- Rear half of the left boot of a toy robot that rolls on wheels in its heels. It joins a front half on the foot's middle plane.
- Positions from the hip's axis, x outward and y up; depths behind the plane; mm.
- Axle: 2 in diameter at (5.5, -48.5), ending 17 deep. This half supports that end.
- Wheel: radius 10.5, from 11.4 to 15.4 deep, turning freely. Between it and the plane sits the sole's round heel, radius 9.9, on the same axle.
- Leg core: a web reaching 2 deep, with a fixing hole at (7.5, -33.2), through which the front half's boss, 4 across, reaches 2.8 deep. It comes in from above, sloping 19.5 degrees. A rib 2.4 wide along its outer edge reaches 5.5 deep and ends 36.8 down the slope.
- Knee band: ends 28.8 down that slope.
- A separate toe cap takes the foot's outer part, beyond a line through (8.4, -61), (14.6, -50), (22, -42.9) and (36, -36.6), with a disc of radius 8.6 round (15.9, -44).
- The floor is at y = -59.
- About 1.4 N on the wheel in standing; much more in a fall.
- 300,000 a year.

The wheel decides how deep this boot must be. The axle ends 17 mm behind the plane, and the boot has to cover it. So the shell flares toward the floor, from about 17 mm deep at the fixing screw to 18.8 mm at the axle, which leaves some 1.7 mm of skin over the axle's end.

A post 4.4 mm across stands inside, with a 2.05 mm blind bore about 1.5 mm deep. It supports the axle and keeps it from sliding out, so the axle needs no head or clip. Round the wheel the shell is cut back to a radius of 11.2 mm, down to 15.75 mm deep.

The part that holds the axle hangs from a strip of wall just above the wheel, some 9 mm wide. In a boot 0.8 mm shallower the recess would leave this strip only 0.95 mm thick. Pushed outward at the axle, 11 mm below, it would yield at about 5 N (40 MPa x 9 x 0.95² / 6 / 11), which is too weak for a fall. At the present depth the strip has the full 1.7 mm and bears about 16 N (40 MPa x 9 x 1.7² / 6 / 11). Drop tests of the first mouldings must confirm it. The designers of the front half and of the toe cap are asked to make these 0.8 mm deeper to match, the cap's disc included.

One screw from behind clamps both halves on the leg's web. Its well is a 6.4 mm tube that bears on the web, and a short rib 4.6 mm wide ties it to the boot's upper edge.

The shell is white ABS, 1.7 mm thick except where the wheel's recess cuts into its rounded edges, injection moulded with its parting on the seam. The edge toward the toe cap is cut with 0.1 mm of play.

The model, in CadQuery:

```python
"""Left boot rear. The origin is on the hip's axis in the seam's plane; z points forward, so depths behind the plane are negative."""

from math import atan2, cos, degrees, hypot, radians, sin, tan
import cadquery as cq

LIMB_WALL = 1.7
DRAFT, RIB_DRAFT = 1.0, 0.6
PLAY = 0.1
BOSS_D = 4.0
CLEAR_D = 2.3
WELL_D = 4.2
TUBE_D = 6.4
FLOOR = 1.4
SPIGOT = 0.8
KNEE_ANGLE = 19.5
CORE_T, CORE_W, CORE_U, HIP_HUB = 2, 10, -1.5, 3.8
CORE_RIB_W, CORE_RIB_T = 2.4, 5.5
KNEE_TOP = 25.3
KNEE_BOTTOM = 28.8
BOOT = ([(-4.9, -32.45, 1.2), (-4.6, -58.7, 10), (45.2, -57.6, 3), (41.4, -41.4, 8), (30.4, -39, 0.6), (18.9, -24, 1.2)],
        [(2.8, -31.5, 1), (-2.6, -56.7, 8), (28, -55.8, 2), (25.4, -48.4, 4), (20.6, -44.6, 0.6), (10.4, -28.8, 1)], 13)  # this depth keeps the full wall above the wheel
BOOT_FLARE = (0, -0.12)
ANKLE = (15.9, -44)
ANKLE_R = 8.6
TOE_CAP = [(8.4, -61, 0), (50, -61, 0), (50, -32, 0), (36, -36.6, 0), (22, -42.9, 0), (14.6, -50, 0)]
AXLE = (5.5, -48.5)
WHEEL_R = 10.5
WHEEL_W = 4
WHEEL_IN = 11.4
AXLE_L = 34
BOOT_SCREW = (7.5, -33.2)
SHAFT_D = 2


def polar(radius, angle, about=(0, 0)):
    return about[0] + radius * cos(radians(angle)), about[1] + radius * sin(radians(angle))


def turned(corners, angle, to=(0, 0)):
    c, s = cos(radians(angle)), sin(radians(angle))
    return [(to[0] + x * c - y * s, to[1] + x * s + y * c, *rest) for x, y, *rest in corners]


def inset(corners, by):
    """An anticlockwise outline of corners (x, y, radius) with every edge moved inward."""
    moved = []
    for before, (x, y, r), after in zip(corners[-1:] + corners[:-1], corners, corners[1:] + corners[:1]):
        a = cq.Vector(x - before[0], y - before[1], 0).normalized()
        b = cq.Vector(after[0] - x, after[1] - y, 0).normalized()
        step = cq.Vector(-a.y - b.y, a.x + b.x, 0) * (by / (1 + a.dot(b)))
        moved.append((x + step.x, y + step.y, r and max(r - by * (1 if a.cross(b).z > 0 else -1), 0.3)))
    return moved


def rounded_wire(corners):
    """A closed wire of lines and arcs round corners (x, y, z, radius) that lie in one plane."""
    points, count = [cq.Vector(*c[:3]) for c in corners], len(corners)
    sides = [points[(k + 1) % count] - points[k] for k in range(count)]
    turns = [sides[k - 1].getAngle(sides[k]) for k in range(count)]
    wanted = [c[3] * tan(turn / 2) for c, turn in zip(corners, turns)]
    room = [min(1, 0.94 * sides[k].Length / (wanted[k] + wanted[(k + 1) % count] + 1e-9)) for k in range(count)]
    backs = [wanted[k] * min(room[k - 1], room[k]) for k in range(count)]
    ends = [(p - sides[k - 1].normalized() * backs[k], p + sides[k].normalized() * backs[k]) for k, p in enumerate(points)]
    edges = []
    for k, (start, end) in enumerate(ends):
        edges.append(cq.Edge.makeTangentArc(start, sides[k - 1], end))
        edges.append(cq.Edge.makeLine(end, ends[(k + 1) % count][0]))
    return cq.Wire.assembleEdges(edges)


def slab(corners, z0, z1, draft=RIB_DRAFT):
    """A prism with its outline at z0, drafted toward z1; a negative draft widens it."""
    far = inset(corners, abs(z1 - z0) * tan(radians(draft)))
    wires = [cq.Wire.makePolygon([cq.Vector(x, y, z) for x, y, _ in points], close=True)
             for points, z in ((corners, z0), (far, z1))]
    return cq.Workplane(obj=cq.Solid.makeLoft(wires, True))


def peg(at, d, z0, z1, draft=RIB_DRAFT):
    """A round pin of diameter d at z0 that narrows toward z1."""
    height = abs(z1 - z0)
    base, direction = cq.Vector(at[0], at[1], z0), cq.Vector(0, 0, 1 if z1 > z0 else -1)
    if not draft:
        return cq.Workplane(obj=cq.Solid.makeCylinder(d / 2, height, base, direction))
    return cq.Workplane(obj=cq.Solid.makeCone(d / 2, d / 2 - height * tan(radians(draft)), height, base, direction))


def post(at, d, tip, root):
    """A round post of diameter d at its tip that widens toward its root."""
    return peg(at, d, tip, root, -RIB_DRAFT)


def bar(a, b, width):
    """The corners of a bar from a to b."""
    length = hypot(b[0] - a[0], b[1] - a[1])
    corners = [(0, -width / 2, 0), (length, -width / 2, 0), (length, width / 2, 0), (0, width / 2, 0)]
    return turned(corners, degrees(atan2(b[1] - a[1], b[0] - a[0])), a)


def on_leg(u, v):
    """A point u across the leg and v down it from the hip."""
    return turned([(u, -v)], KNEE_ANGLE)[0]


def boot_body(wall=0):
    """Half a cushion: the outline rim on the parting, rounding over to the flat face at depth. With wall, the room inside it."""
    rim, face, depth = BOOT
    rim, face, last = inset(rim, wall), inset(face, 0.45 * wall), radians(84)
    sections = []
    for angle in (last * k / 5 for k in range(6)):
        rise = sin(angle) / sin(last)
        blend = 0.2 * rise + 0.8 * (1 - cos(angle)) / (1 - cos(last))
        corners = [[a + (b - a) * blend for a, b in zip(p, q)] for p, q in zip(rim, face)]
        sections.append(rounded_wire([(x, y, -rise * (depth - wall + BOOT_FLARE[0] * x + BOOT_FLARE[1] * y), r) for x, y, r in corners]))
    return cq.Workplane(obj=cq.Solid.makeLoft(sections))


clip = boot_body(LIMB_WALL / 2)
boot = boot_body().cut(boot_body(LIMB_WALL))

# Notches for the leg's web and its outer rib
core_notch = slab(bar(on_leg(CORE_U, KNEE_TOP), on_leg(CORE_U, KNEE_BOTTOM + 3), CORE_W + 2 * PLAY), 0, -(CORE_T + 0.05))
rib_u = CORE_U + (CORE_W - CORE_RIB_W) / 2
core_rib = slab(bar(on_leg(rib_u, HIP_HUB + 0.5), on_leg(rib_u, KNEE_BOTTOM + 8), CORE_RIB_W + 2 * PLAY), 0, -(CORE_RIB_T + PLAY), DRAFT)
boot = boot.cut(core_notch).cut(core_rib)

# The part of the foot that the toe cap and its ankle disc take up
boot = boot.cut(slab(inset(TOE_CAP, -PLAY), 3, -24)).cut(peg(ANKLE, 2 * (ANKLE_R + PLAY + 0.25), 3, -24))

# Wheel well
boot = boot.cut(peg(AXLE, 2 * WHEEL_R + 1.4, 0, -(WHEEL_IN + WHEEL_W + 0.35)))

# Tube for the screw, with a well that takes the tip of the front half's boss
tip = -CORE_T - SPIGOT
boot = (
    boot.union(post(BOOT_SCREW, TUBE_D, -CORE_T, -30).intersect(clip))
    .cut(peg(BOOT_SCREW, BOSS_D + PLAY, tip, 0.5, 0))
    .cut(peg(BOOT_SCREW, CLEAR_D, 0, tip - 2, 0))
    .cut(post(BOOT_SCREW, WELL_D, tip - FLOOR, -50))
)

# Socket for the axle, and a rib from the screw's boss to the cuff
hub = -(WHEEL_IN + WHEEL_W + 0.2)
rib = slab(bar(BOOT_SCREW, polar(5, 90 + KNEE_ANGLE, BOOT_SCREW), 4.6), -(CORE_T + 0.1), -20, -RIB_DRAFT).cut(peg(BOOT_SCREW, 5.2, 0, -21, 0))
boot = (
    boot.union(post(AXLE, 4.4, hub, -22).intersect(clip))
    .union(rib.intersect(clip))
    .cut(peg(AXLE, SHAFT_D + 0.05, hub, -(AXLE_L / 2 + PLAY), 0))
)

result = boot
```
